Before each run a dosing head flushes its lines into a cup on the side of the machine: up to 15 mL of mixed acids, near room temperature. Design that cup; 120 a year.

It hangs on an upright sheet wall 1.5 mm thick. Datum is the centre of the drain opening in the wall, Ø18. Two M4 × 10 screws come through the wall from inside, 46 mm to each side and 27.5 mm above the datum. A weld-in PP barb, Ø8 with a 4 mm bore, must lead out through the drain opening.

The head's nozzle and sensor tube form a row 47 mm long, square to the wall. They arrive with their tips 52 mm above the datum and dip to 32 for the flush; they must be inside the cup by then. Keep within 95 mm of the wall, and no lower than 50 mm below the datum, where a rack moves.

The welded PP barb calls for polypropylene, which bears most acids when cold. Strong nitric acid in the mix makes it brittle in time, though, so the cup and its weld are checked for cracks whenever the cup is wiped, and replaced at the first one. The weld lies behind the cup, in the drain opening, and is looked at from inside the wall. At 120 a year a mould doesn't pay, so the cup is milled from a block, 57 × 108 × 56 mm.

The pocket is 52 mm across, which gives the 47 mm row 2.5 mm on each side. The rim stands 43.5 mm above the drain's centre: the arriving tips clear it by about 9 mm, and at 32 they are 11 mm inside.

Front and back walls are only 2.5 mm thick, but the two ends are solid for 16 mm. There the M4 threads have 10 mm of depth, away from the liquid.

The barb's hole goes through the back wall. The pocket is 45.5 mm deep there, which brings its floor level with the underside of the barb's 4 mm bore; from there the floor rises 4 mm to the front wall. A level floor 48 mm deep would lie 2.5 mm below the bore and keep some 10 mL after every flush, and a pool of mixed acid that someone must wipe up by hand is a hazard. The slope is milled with a ball-nosed cutter; a flat one then clears the foot of the back wall, where a radius would dam the bore.

The cup holds eleven flushes, and only a little acid stays along the back wall. That is rinsed down with water before anyone wipes the cup.

The part in OpenSCAD (millimetres):

```openscad
/* Waste cup. The origin lies on the wall's face, at the middle of the cup's underside, 12.5 below the drain's centre; x leads away from the wall, z up. CUP_Z and DRAIN_Z are heights in the machine. */

$fn = 96;
eps = 0.01;

M4_PITCH = 0.7;
CUP = [57, 108, 56];
CUP_WALL = 2.5;
CUP_Z = 375;
CUP_SCREW = 46;
DRAIN_Z = 387.5;
DRAIN_BORE = 8;
BARB_BORE = 4;
FLOOR_RISE = 4;  // from the back wall to the front

wide = CUP[0];
long = CUP[1];
high = CUP[2];
drain = DRAIN_Z - CUP_Z;
low = drain - BARB_BORE / 2;

// Places at [y, z] on the back wall, with z out of the face.
module on_side(spots) {
    for (p = spots)
        translate([0, p[0], p[1]]) rotate([0, -90, 0]) children();
}

module drill(d, depth) {
    translate([0, 0, -depth]) cylinder(d = d, h = depth + eps);
}

// A blind thread; the tap drill goes three pitches deeper.
module tap(m, pitch, depth) {
    core = m - pitch;
    end = depth + 3 * pitch;
    rotate_extrude()
        polygon([
            [0, eps], [m / 2, eps], [m / 2, -depth], [core / 2, -depth],
            [core / 2, -end], [0, -end - 0.3 * core]
        ]);
}

// A rounded pocket from top down; its floor starts at low and rises along x.
module sloping_pocket(xs, width, r, top, low, rise) {
    slope = rise / (xs[1] - xs[0]);
    intersection() {
        linear_extrude(top + eps)
            offset(r = r) offset(delta = -r)
                translate([xs[0], -width / 2]) square([xs[1] - xs[0], width]);
        rotate([90, 0, 0])
            linear_extrude(width + 2, center = true)
                polygon([
                    [xs[0] - 1, low - slope], [xs[1] + 1, low + rise + slope],
                    [xs[1] + 1, top + 1], [xs[0] - 1, top + 1]
                ]);
    }
}

module body(r) {
    linear_extrude(high)
        hull() {
            translate([0, -long / 2]) square([wide - r, long]);
            for (s = [-1, 1])
                translate([wide - r, s * (long / 2 - r)]) circle(r);
        }
}

difference() {
    body(5);
    // 52 wide for the probes' 47; the floor falls to the underside of the barb's bore
    sloping_pocket([CUP_WALL, wide - CUP_WALL], long - 32, 7, high, low, FLOOR_RISE);
    on_side([[-CUP_SCREW, 40], [CUP_SCREW, 40]]) tap(4, M4_PITCH, 10);
    on_side([[0, drain]]) drill(DRAIN_BORE, CUP_WALL);
    // the drain opens into the pocket only above the floor
    intersection() {
        on_side([[0, drain]]) drill(DRAIN_BORE, CUP_WALL + eps);
        translate([-1, -DRAIN_BORE, low]) cube([CUP_WALL + 2, 2 * DRAIN_BORE, DRAIN_BORE]);
    }
}
```
